One steel shaft closes all three poles of a 12 kV breaker through push links. Held at its ends alone, it would bow by about 2 mm and lose most of the contacts' 3 mm of spring travel. Two stays tie it to a fixed rod below. Positions are from that rod's axis, in mm.

- Rod: 14 across, insulating.
- Shaft side: an eccentric bush, 34 across, centred 15 to the right and 212 above. It is turned in the stay at assembly until the shaft runs free, and must then stay put.
- The links push the shaft away from the rod with 5.9 kN in all.
- Each stay stands between two live poles, while the shaft is earthed.
- Up to height 84 it has a slot 28 wide between the poles' barriers.
- Dry SF6, -40 to +40 °C.
- 6,000 pieces a year.

A metal stay would bring earth down between two live poles. I rout it from 10 mm glass-epoxy sheet instead, which insulates and is still stiff enough.

If the two stays took the whole 5.9 kN, each would pull with 2,950 N. Over 212 mm and a mean width of 40 mm it stretches by 2,950 x 212/(20,000 x 400) = 0.08 mm, little against 3 mm of spring travel.

The eyes are 212.5 mm apart. One is 30 mm across round the rod, the other 50 mm round the eccentric, and straight tangents join them. Both leave 7.95 mm of wall beside their holes, so neither is the weaker: 2,950/(15.9 x 10) = 19 MPa.

The holes are 0.1 mm larger than rod and eccentric. The bush can thus be turned by hand while the shaft is set, and a thin adhesive then creeps into the gap and locks it.

The part in CadQuery (millimetres):

```python
"""Shaft stay. It ties the main shaft to the pivot rod against the links' 6 kN, which would bend most of the wipe out of the shaft.

It is drawn lying down: the origin is on the rod's axis, and x runs along the stay to the eccentric, 15 to the right and 212 above once fitted.
"""

import math
import cadquery as cq


def polar(radius, angle, centre=(0, 0)):
    return (centre[0] + radius * math.cos(math.radians(angle)), centre[1] + radius * math.sin(math.radians(angle)))


MAIN_AT = (128, 354)  # x, z
POLE_Z = 180
GAP = 9
WIPE = 3
CLAMP_LONG = 24
MOVING_CLAMP_X = 50
STEM_END_X = MOVING_CLAMP_X + CLAMP_LONG / 2
SPRING_CUP_T = 3
CONTACT_SPRING = (38, 6.5, 45, 54)  # outside, wire, fitted, free
TRUNNION_LONG = 16
TRUNNION_X = STEM_END_X + SPRING_CUP_T + CONTACT_SPRING[2] + TRUNNION_LONG / 2
ROCKER_AT = (TRUNNION_X - (GAP + WIPE) / 2, POLE_Z - 38)
PIVOT_D = 14
STAY_T = 10
STAY_EYES = (15, 25)  # radii, on the pivot rod and on the main shaft
STAY_SEAT = 34
STAY_THROW = 1
STAY_TOP = polar(STAY_THROW, 180, MAIN_AT)

top = (math.dist(ROCKER_AT, STAY_TOP), 0)
pivot_r, shaft_r = STAY_EYES
normal = math.degrees(math.acos((pivot_r - shaft_r) / top[0]))  # of the eyes' common tangents

result = (
    cq.Workplane("XY")
    .moveTo(*polar(pivot_r, -normal))
    .lineTo(*polar(shaft_r, -normal, top))
    .threePointArc(polar(shaft_r, 0, top), polar(shaft_r, normal, top))
    .lineTo(*polar(pivot_r, normal))
    .threePointArc(polar(pivot_r, 180), polar(pivot_r, -normal))
    .close()
    .moveTo(0, 0)
    .circle((PIVOT_D + 0.1) / 2)
    .moveTo(*top)
    .circle((STAY_SEAT + 0.1) / 2)
    .extrude(STAY_T / 2, both=True)
)
```
